On the shaft of a toy's small motor, this pinion drives the first stage of a planetary reducer at about 10,200 rpm and up to 0.7 mN m. The shaft is 1 mm across and 0.8 across its flat; measured from the motor's face, the flat runs from 1.1 mm to the shaft's tip at 3.4, a fixed boss 5 mm wide ends at 0.7 mm, three acetal planets lie from 1.1 to 2.7, and the shaft's tip must stay bare beyond that to centre the next part. Each planet has 12 teeth, module 0.3, 20 degrees, with its axis 3.6 mm from the shaft's; the motor with its pinion is pushed into the planets last and unseen, the box is greased and then closed for good, and 90,000 are needed a year.

A 3.6 mm centre distance with 12-tooth planets of module 0.3 leaves 12 teeth for the sun. Each mesh carries only 0.7 / (3 x 1.8) = 0.13 N, so strength doesn't decide the material. Nylon does well against acetal planets and runs quietly.

Teeth this fine are cheapest injection moulded, with their form wire-eroded into the mould. The piece is 1.6 mm long, as wide as the planets, which leaves the shaft's tip bare.

Its bore is 0.99 mm, a light press on the shaft, and the flat carries the torque. The root circle is 2.88 mm, so about 0.9 mm of wall remains round the bore to hold that press.

The front ends of the teeth are bevelled to find the planets when the motor goes in blind. The gate is on the rear face, which stands 0.4 mm clear of the boss, so its mark rubs nothing.

CAD program (FreeCAD, mm):

```python
"""Sun pinion. z = 0 is its rear face, 1.1 mm in front of the motor's face; z points to the shaft's tip."""

import math
import FreeCAD as App
import Part
from FreeCAD import Vector

LEAD_IN = 0.3
PRESSURE_ANGLE = 20
FINE_MODULE = 0.3
FINE_BACKLASH = 0.08
SUN_TEETH = 12
PLANET_W = 1.6
TOOTH_LEAD_IN = 0.2
SHAFT_D = 1
SHAFT_FLAT = 0.8  # across the flat that drives the pinion
SHAFT_GRIP = 0.01


def polar(r, angle):
    return Vector(r * math.cos(angle), r * math.sin(angle), 0)


def spline(points):
    curve = Part.BSplineCurve()
    curve.interpolate(points)
    return curve


def involute_wheel(module, teeth, tip_d, root_d, backlash, root_fillet=0.25):
    """Involute teeth, the first one centred on +x."""
    pitch_r, angle = module * teeth / 2, math.radians(PRESSURE_ANGLE)
    base_r = pitch_r * math.cos(angle)
    half = (math.pi * module - backlash) / (4 * pitch_r) + math.tan(angle) - angle
    first, last = (math.sqrt(max((d / 2 / base_r) ** 2 - 1, 0)) for d in (root_d, tip_d))
    rolls = [first + (last - first) * k for k in (0, 0.45, 0.65, 0.85, 1)]
    flank = [polar(base_r * math.hypot(1, t), half - t + math.atan(t)) for t in rolls]
    other = [Vector(p.x, -p.y, 0) for p in flank]

    # the fillet between the root circle and the radial foot of the flank
    root_r, fillet_r = root_d / 2, root_fillet * module
    centre_r = root_r + fillet_r
    foot_angle = half + math.asin(fillet_r / centre_r)
    centre = polar(centre_r, foot_angle)
    on_root = polar(root_r, foot_angle)
    on_flank = polar(math.sqrt(centre_r**2 - fillet_r**2), half)
    middle = centre + (on_root + on_flank - centre * 2).normalize() * fillet_r
    foot = [on_root, middle, on_flank]
    other_foot = [Vector(p.x, -p.y, 0) for p in foot]

    step = 2 * math.pi / teeth
    tooth = [
        Part.Arc(*other_foot),
        Part.LineSegment(other_foot[-1], other[0]),
        spline(other),
        Part.Arc(other[-1], Vector(tip_d / 2, 0, 0), flank[-1]),
        spline(flank),
        Part.LineSegment(flank[0], foot[-1]),
        Part.Arc(*foot),
        Part.Arc(on_root, polar(root_r, step / 2), polar(root_r, step - foot_angle)),
    ]
    edges = []
    for i in range(teeth):
        edges += [c.toShape().rotated(Vector(0, 0, 0), Vector(0, 0, 1), i * 360 / teeth) for c in tooth]
    return Part.Face(Part.Wire(edges))


def fine_wheel(teeth, z0, z1):
    """A sun or planet whose teeth are bevelled at the upper end to slide into mesh."""
    tip_r, root_r = FINE_MODULE * (teeth + 1.8) / 2, FINE_MODULE * (teeth - 2.4) / 2
    profile = involute_wheel(FINE_MODULE, teeth, 2 * tip_r, 2 * root_r, FINE_BACKLASH)
    wheel = profile.translated(Vector(0, 0, z0)).extrude(Vector(0, 0, z1 - z0))
    corner = Vector(tip_r - LEAD_IN, 0, z1)
    bevel = Part.Face(Part.makePolygon([
        corner,
        Vector(tip_r + LEAD_IN, 0, z1),
        Vector(tip_r + LEAD_IN, 0, z1 - 2 * TOOTH_LEAD_IN),
        corner,
    ]))
    return wheel.cut(bevel.revolve(Vector(0, 0, 0), Vector(0, 0, 1), 360))


def shaft(length, less=0):
    flat = Part.makeBox(SHAFT_D, SHAFT_D, length, Vector(-SHAFT_D / 2 - SHAFT_FLAT, -SHAFT_D / 2, 0))
    return Part.makeCylinder((SHAFT_D - less) / 2, length).cut(flat)


sun = fine_wheel(SUN_TEETH, 0, PLANET_W).cut(shaft(PLANET_W, SHAFT_GRIP))

result = sun
Part.show(result)
```
